A gearmotor in a small robot hangs on this piece, which is screwed to the edge of a bracket. Twenty are needed each year.

Measured from the motor's axis:
- Gearbox: 42 mm across, with a centring rim 22 mm across and 2.5 high, and four M4 threads, 8 mm deep, on a 33 mm circle at 45°.
- Bracket: an upright face 10 mm wide and 56 high, its middle 38 mm to one side of the axis. It has three M5 threads at heights −20, 0 and 20.
- The shaft's far end runs in a bearing fixed in the bracket. That bearing sets the shaft's position, so the motor must be able to settle to it before the last screws are tightened.
- A belt pulley turns 8 mm in front of the gearbox face. The motor's screw heads, 2.2 mm high, lie between.
- Motor torque: 7.8 N m at peak.

The bracket's face is parallel to the gearbox's and lies one plate thickness in front of it, so a flat plate between them is enough: laser cut from 5052-H32 and drilled in a jig.

The pulley leaves 8 − 2.2 = 5.8 mm for plate and running gap. Sheet of 4.76 mm keeps 1 mm free, and an M4 × 10 screw still reaches 5.2 mm into the gearbox.

The outline is a 56 mm disc round the motor, run out at full height to the bracket's face. The outer M5 screws, 40 mm apart, hold the torque with 7.8 / 0.040 = 195 N each.

The motor's position must not be forced. The M5 holes are therefore 5.5 mm, which lets the plate shift 0.25 mm any way until the far bearing has centred the shaft; only then are they tightened. The hole for the centring rim is 22.3 mm, close enough to place the gearbox on the plate.

CAD program (CadQuery, mm):

```python
"""Motor plate. Carries the gearbox. Its screws to the mount are tightened last, when the end bearing has centred the shaft."""

import math

import cadquery as cq

CLEAR = {3: 3.4, 4: 4.5, 5: 5.5, 6: 6.6, 10: 10.5}
MOTOR_PILOT_D = 22
MOTOR_PCD = 33
MOUNT_H = 56
MOUNT_WALL_X = -38
MOUNT_WALL_T = 10
PLATE_T, PLATE_R, PLATE_PILOT_D, PLATE_SCREW_PITCH = 4.76, 2, MOTOR_PILOT_D + 0.3, 20
MOTOR_HOLES = [
    (MOTOR_PCD / 2 * math.cos(math.radians(a)), MOTOR_PCD / 2 * math.sin(math.radians(a)))
    for a in (45, 135, 225, 315)
]
PLATE_HOLES = [(MOUNT_WALL_X, k * PLATE_SCREW_PITCH) for k in (-1, 0, 1)]

plate = (
    cq.Workplane("XY")
    .moveTo(0, -MOUNT_H / 2)
    .threePointArc((MOUNT_H / 2, 0), (0, MOUNT_H / 2))
    .lineTo(MOUNT_WALL_X - MOUNT_WALL_T / 2, MOUNT_H / 2)
    .lineTo(MOUNT_WALL_X - MOUNT_WALL_T / 2, -MOUNT_H / 2)
    .close()
    .extrude(PLATE_T)
    .edges("|Z and <X")
    .fillet(PLATE_R)
    .faces(">Z")
    .workplane(origin=(0, 0, 0))
    .hole(PLATE_PILOT_D)
    .pushPoints(MOTOR_HOLES)
    .hole(CLEAR[4])
    .pushPoints(PLATE_HOLES)
    .hole(CLEAR[5])
)

result = plate
```
